- Two of these carry an oil-filled transformer of 950 kg, perhaps 1,050. Each lies crosswise under the tank, on the ground or on rollers.
- Datum: the skid's middle at ground level; x runs along the tank, y across it.
- The tank's flat mild steel floor, 4 thick, lies on it at 50 height, from y = -131 to 131, and is joined to it for good.
- At y = ±275 it takes either an M12 ground anchor or a roller fork. The fork's back measures 66 x 80, with an M12 stud in its middle and a 6 mm peg 32 from the stud, along the 80. The peg must set the fork to roll along x or along y.
- Worst load: 1,050 x 9.81/2 = 5.2 kN on one roller, when only two diagonal ones bear.
- Lashing straps 25 wide must pass through, along x.
- Cooling fins end at y = ±355; stay inside them.
- Outdoors for 25 years; 2,000 a year.

The load hangs 144 outside the welded floor, so bending decides the shape. A flat 120 x 4 strip would see 5,200 x 144/320 = 2,340 MPa. Folded to a channel 120 wide and 50 high, the same sheet has a section modulus of about 5,270 mm³ and sees about 140 MPa at the floor's edge, against a yield of 235.

Mild steel welds straight to the tank. Laser cutting and folding need no press tool at 2,000 a year.

The channel opens downward. Its back carries the floor, and the fork sits up inside, where 112 between the legs takes its 80 either way. Each 14 mm hole for anchor or stud has two 6.6 mm peg holes at 32, one outward along the tank and one toward the skid's end. They fix the two rolling directions.

Slots of 26 x 16 through both legs take the straps. The stress beside them, at y = ±88, has to be tested. At 660 long, the skid stays 25 inside the fin tips.

The model, in FreeCAD:

```python
"""Skid."""

import FreeCAD as App
import Part
from FreeCAD import Vector

CLEAR = {4: 4.5, 5: 5.5, 6: 6.6, 8: 9, 10: 11, 12: 13, 16: 17.5, 20: 21}
CORNER_R = 3
PLATE_T = 4  # the skid's sheet
TRACK = 550  # between the two roller or anchor holes, along y
SKID_L, SKID_W, SKID_H, SKID_HOLE = 660, 120, 50, 14
SKID_SLOT, SKID_SLOT_Y, SKID_SLOT_Z = (26, 16), 88, 14  # for lashing straps
PEG_D = 6
PEG_R = 32


def channel_block(width, depth, radius):
    """A block along y that stands on z = 0, with its two long top edges rounded."""
    block = Part.makeBox(width, SKID_L, depth, Vector(-width / 2, -SKID_L / 2, 0))
    edges = [e for e in block.Edges if e.BoundBox.YLength > SKID_L / 2 and e.CenterOfMass.z > depth / 2]
    return block.makeFillet(radius, edges)


# a bent channel, its back on top; its inside radii are one thickness
skid = channel_block(SKID_W, SKID_H, 2 * PLATE_T).cut(
    channel_block(SKID_W - 2 * PLATE_T, SKID_H - PLATE_T, PLATE_T)
)

cutters = []
for side in (-1, 1):
    y = side * TRACK / 2
    for hole_x, hole_y, diameter in (
        (0, y, SKID_HOLE),
        (-PEG_R, y, CLEAR[PEG_D]),
        (0, y + side * PEG_R, CLEAR[PEG_D]),
    ):
        cutters.append(Part.makeCylinder(diameter / 2, 2 * SKID_H, Vector(hole_x, hole_y, 0)))

    slot_l, slot_h = SKID_SLOT
    slot = Part.makeBox(
        2 * SKID_W, slot_l, slot_h,
        Vector(-SKID_W, side * SKID_SLOT_Y - slot_l / 2, SKID_SLOT_Z - slot_h / 2),
    )
    cutters.append(slot.makeFillet(CORNER_R, [e for e in slot.Edges if e.BoundBox.XLength > SKID_W]))

result = skid.cut(cutters)
Part.show(result)
```
